Design the hub that joins a cotton candy cup to its hollow spindle. It turns at 5,000 rpm and passes 0.29 N m.

Heights count from the spindle's top end. The spindle is 15.96 mm in diameter. A belt guard's top is at -18, with a hole of 32 mm round the spindle; the belt pulley ends at -24. From -14 to 5 a fixed induction coil surrounds the space, 56 mm inside. The cup's underside is at 7. Its floor is 3 mm thick, with a bore of 22 mm and four holes for M4 screws on a 42 mm circle.

A fixed tube, 10 mm in diameter, comes up the middle to 17 and blows sugar into the cup. A lip seal of 10 x 16 x 4 mm must run on it above the cup's floor, where melt can't lie on it. The cup reaches 220 °C and is rinsed after each use. 200 a year.

Cup, seal and spindle must share one axis, so the hub is a turned part with all its seats about that axis. Stainless steel 304 stands rinse water and 220 °C, and being non-magnetic it takes up less of the coil's heat than the cup does.

A 16 mm bore slides over the spindle until its step rests on the spindle's end. The sleeve is 28 mm in diameter, which clears the guard's hole by 2 mm all round and gives a 6 mm wall for one M5 set screw. The screw has to hold 0.29/0.008 = 36 N at the shaft's surface. It lies at -12, above the guard, and is tightened before the coil goes on.

The flange is 54 mm across, 1 mm clear of the coil, and 5 mm thick for the cup's M4 threads. A 21.96 mm spigot centres the cup and stands 4 mm above its floor as a dam. The seal sits inside it.

CAD program (FreeCAD, mm):

```python
"""Head hub. The spindle's top end, from which the brief counts heights, lies at z = 50 here; z points up."""

import math
import FreeCAD as App
import Part
from FreeCAD import Vector

UP = Vector(0, 0, 1)
LEFT = Vector(-1, 0, 0)


def polar(r, angle):
    return r * math.cos(math.radians(angle)), r * math.sin(math.radians(angle))


def ring(d, count, start=0):
    return [polar(d / 2, start + 360 * k / count) for k in range(count)]


PASSAGE_R = 6
HEAD_SEAL = (16, 10, 4)
HEAD_SEAL_Z = 60
HEAD_HUB = [(8, 30, 0.5), (14, 30, 0.5), (14, 52), (27, 52, 0.5), (27, 57, 0.3), (10.98, 57), (10.98, 64, 0.5), (HEAD_SEAL[0] / 2, 64, 0.3),
            (HEAD_SEAL[0] / 2, HEAD_SEAL_Z), (PASSAGE_R, HEAD_SEAL_Z), (PASSAGE_R, 50), (8, 50)]
HUB_SET_Z = 38
CUP_Z = 57
CUP_SCREWS = ring(42, 4, 45)


def chamfered(profile):
    """The points of a turned profile; a corner (r, z, size) is chamfered."""
    corners = [Vector(c[0], 0, c[1]) for c in profile]
    points = []
    for k, corner in enumerate(profile):
        p = corners[k]
        if len(corner) > 2:
            for end in (corners[k - 1], corners[(k + 1) % len(corners)]):
                points.append(p + (end - p).normalize() * corner[2])
        else:
            points.append(p)
    return points


def half_section(profile):
    points = chamfered(profile)
    return Part.Face(Part.makePolygon(points + points[:1]))


def bore(points, d, z0, z1):
    """Flat-bottomed holes along z."""
    return [Part.makeCylinder(d / 2, z1 - z0, Vector(u, v, z0), UP) for u, v in points]


def drilled(mouth, way, d, depth):
    """A drilled hole, with its point, from the mouth along way."""
    shank = Part.makeCylinder(d / 2, depth + 1, mouth - way, way)
    point = Part.makeCone(d / 2, 0, 0.3 * d, mouth + way * depth, way)
    return shank.fuse(point)


hub = half_section(HEAD_HUB).revolve(Vector(0, 0, 0), UP, 360)
hub = hub.cut(bore(CUP_SCREWS, 4, CUP_Z - 5, CUP_Z))
hub = hub.cut(drilled(Vector(14, 0, HUB_SET_Z), LEFT, 5, 9))

result = hub.removeSplitter()
Part.show(result)
```
